Two parallel members tie the mast frame of a catamaran to its front frame, close under the ridge. A lidar looks up between them.

- Datum: boat's centreline y = 0, ridge height z = 0.
- The frames present flat, facing aluminium plates, 646 mm apart, 5 mm thick aft and 4 mm forward. The aft plate is only 82 mm wide each side of the centreline here. The forward plate ends at z = 0, under a 5 mm ridge plate that is already welded on and reaches 6 mm aft of its face, over the ends of both members.
- The lidar's round window, 104 mm across, is centred on y = 0. The view straight up must stay free.
- Keep above z = -42, where the lidar's top lies, and not above z = 0.
- Wind on the sail can push the frames together or apart with 1.8 kN, shared by the pair.
- Permanent joint; salt spray.
- 24 pieces a year.

Between the lidar's window at 52 mm and the edge of the aft plate at 82 mm there are 30 mm of width. In height there are 42 mm. A stock-like rectangular tube of 25 x 40 x 2 mm fits this space standing on edge. At y = 66 its inner face is 1.5 mm outside the window, and 3.5 mm of plate remains outboard for the weld.

The load is small for it. With 900 N on a section of 244 mm² the stress is 3.7 MPa, and as a pin-ended strut of 646 mm it would buckle only near 40 kN. Stiffness comes from the closed section rather than from a thick wall.

I use 6061-T6, which welds to the frames' plates. The tube is sawn square to 646 mm and has no holes: nothing is bolted to it, and with both ends welded shut no water gets in. At the forward end the ridge plate hides the seam along the tube's top, so there the weld follows the overhang: along its underside on both sides of the tube, and across the top at its edge. Paint follows after welding.

The model, in build123d:

```python
"""Fore rail.

The origin is the middle of the tube, with x forward and z up. In the boat it stands at y = 66 or -66 and z = -20.
"""

from collections import namedtuple
from functools import cache
from build123d import *

Drilled = namedtuple("Drilled", "at along d depth kind")  # kind: drill, sunk, tap, fine tap, blind tap, ream, blind ream
PITCH = {3: 0.5, 4: 0.7, 5: 0.8, 6: 1, 8: 1.25, 10: 1.5, 12: 1.75}
BASE = (Align.CENTER, Align.CENTER, Align.MIN)


def holes(kind, d, depth, along, spots):
    return [Drilled(tuple(at), along, d, depth, kind) for at in spots]


FRAME_X = [65, 2110, 2600, 3305]  # stern, drive, mast and front frame
RAFTER = (50, 50, 3)
PURLIN = (25, 40, 2)
YOKE_T = 5
RIDGE_YOKE_T = 4
HALF_RAFTER = RAFTER[0] / 2
BAYS = [(a + HALF_RAFTER, b - HALF_RAFTER) for a, b in zip(FRAME_X, FRAME_X[1:])]  # between the rafters
FORE_SPAN = (BAYS[2][0] + YOKE_T, BAYS[2][1] - RIDGE_YOKE_T)
Tube = namedtuple("Tube", "span bolts section access side", defaults=(PURLIN, 15, -1))  # from and to along x; bolts clamp one wall, through an access hole in the other
TUBE_HOLE = 8  # drilled after welding, from a template of what is bolted on; each flanged M6 floats 1 either way
FORE_RAIL = Tube(FORE_SPAN, [])


def drill(pattern):
    """Cuts a list of holes in the piece being built. Threads stand at their major diameter."""
    for h in pattern:
        with Locations(Plane(h.at, z_dir=h.along)):
            Cylinder(h.d / 2, h.depth, align=BASE, mode=Mode.SUBTRACT)
            if h.kind == "blind tap":
                Cylinder((h.d - PITCH[h.d]) / 2, h.depth + 2 * PITCH[h.d], align=BASE, mode=Mode.SUBTRACT)
            if h.kind == "blind ream":
                Cylinder(h.d / 2 - 0.1, h.depth + 1, align=BASE, mode=Mode.SUBTRACT)
            if h.kind == "sunk":
                Cone(h.d, h.d / 2, h.d / 2, align=BASE, mode=Mode.SUBTRACT)


def tube_section(width, depth, wall):
    with BuildSketch() as section:
        Rectangle(width, depth)
        Rectangle(width - 2 * wall, depth - 2 * wall, mode=Mode.SUBTRACT)
    return section.sketch


def tube_holes(tube):
    (_, deep, wall), inward = tube.section, (0, 0, -tube.side)
    spots = [(x - sum(tube.span) / 2, 0, tube.side * deep / 2) for x in tube.bolts]
    return holes("drill", TUBE_HOLE, deep, inward, spots) + holes("drill", tube.access, 2 * wall, inward, spots)


def purlin(tube, drains=()):
    with BuildPart() as bar:
        extrude(Plane.YZ * tube_section(*tube.section), (tube.span[1] - tube.span[0]) / 2, both=True)
        drill([*tube_holes(tube), *drains])
    return bar.part


@cache
def make_fore_rail():
    return purlin(FORE_RAIL)


result = make_fore_rail()
```
